- 200,000 a year are needed, one with each floor cleaner.
- Its job is to guard two small drive wheels while the cleaner is packed and shipped. The buyer pulls it off by hand and may put it back.
- It pushes over a round acetal carrier. The carrier's side is 34.9 mm in diameter at its flat face and 35.0 at a joint 7 mm behind the face. Beyond the joint it widens by 1° a side.
- The wheels stand 1.5 mm proud of that face. They sit in two opposite notches, each 18.6 mm wide, which interrupt the carrier's side.
- A fixed opening of 40 mm surrounds the carrier, starting 1.5 mm behind the face.
- It may go on at any angle and must not shake loose.

Only a light grip is wanted, on a side that is broken by two notches. I mould a cup in polypropylene, which gives without cracking when it is pushed on and off.

It is 37.5 mm outside, so it enters the 40 mm opening with over 1 mm all round. The inside is 8.6 mm deep: the wheels' 1.5 mm plus the 7 mm to the joint, so the mouth ends within 0.1 mm of it.

A plain bore tight enough to hold would depend on the exact diameter. Instead the bore clears the carrier, and twelve slim ribs bite by a little under 0.2 mm each. A notch spans about 64°, so it can swallow at most three ribs at 30° pitch. Six always grip, whatever the angle. The ribs start in points and the mouth flares, so the cap finds its own way on. The side is about 1.1 mm thick.

CAD program (OpenSCAD, mm):

```openscad
// Turret cap. Pushed over the carrier, it guards the wheels in transit.

$fn = 96;

carrier_d = 35;
cap_d = 37.5;
cap_height = 10;
cap_wall = 1.2;
cap_ribs = 12;
cap_rib_r = 0.5;
cap_grip = 0.2;

outer = cap_d / 2;
inner = carrier_d / 2 + 0.15;
lid = cap_height - 0.2 - cap_wall;

function unit(v) = v / norm(v);

// Arc of radius r that rounds the corner p between its neighbours a and b.
function rounded(a, p, b, r, steps = 24) =
    let (
        u = unit(a - p),
        v = unit(b - p),
        half = acos(u * v) / 2,
        centre = p + unit(u + v) * r / sin(half),
        from = p + u * r / tan(half) - centre,
        to = p + v * r / tan(half) - centre,
        start = atan2(from[1], from[0]),
        end = atan2(to[1], to[0])
    )
    [for (i = [0 : steps])
        let (angle = start + (end - start) * i / steps)
        centre + r * [cos(angle), sin(angle)]];

module shell() {
    shoulder = [outer - 2.4, cap_height - 0.2];
    top_edge = [outer - 0.15, cap_height - 0.2];
    outer_rim = [outer, 0];
    lead_in = [inner, 0.6];
    inner_corner = [inner - 0.1, lid];
    lid_centre = [0, lid];

    rotate_extrude($fn = 192)
        polygon(concat(
            [[0, cap_height], [outer - 2.6, cap_height], shoulder],
            rounded(shoulder, top_edge, outer_rim, 1.8),
            [outer_rim, [inner + 0.2, 0], lead_in],
            rounded(lead_in, inner_corner, lid_centre, 0.7),
            [lid_centre]
        ));
}

module rib() {
    rotate_extrude()
        polygon([
            [0, 0.8],
            [cap_rib_r, 2.3],
            [cap_rib_r + 0.06, lid + 0.2],
            [0, lid + 0.2]
        ]);
}

union() {
    shell();

    // ribs with pointed ends grip the carrier
    for (k = [0 : cap_ribs - 1])
        rotate([0, 0, 360 * k / cap_ribs])
            translate([carrier_d / 2 - cap_grip + cap_rib_r, 0, 0])
                rib();
}
```
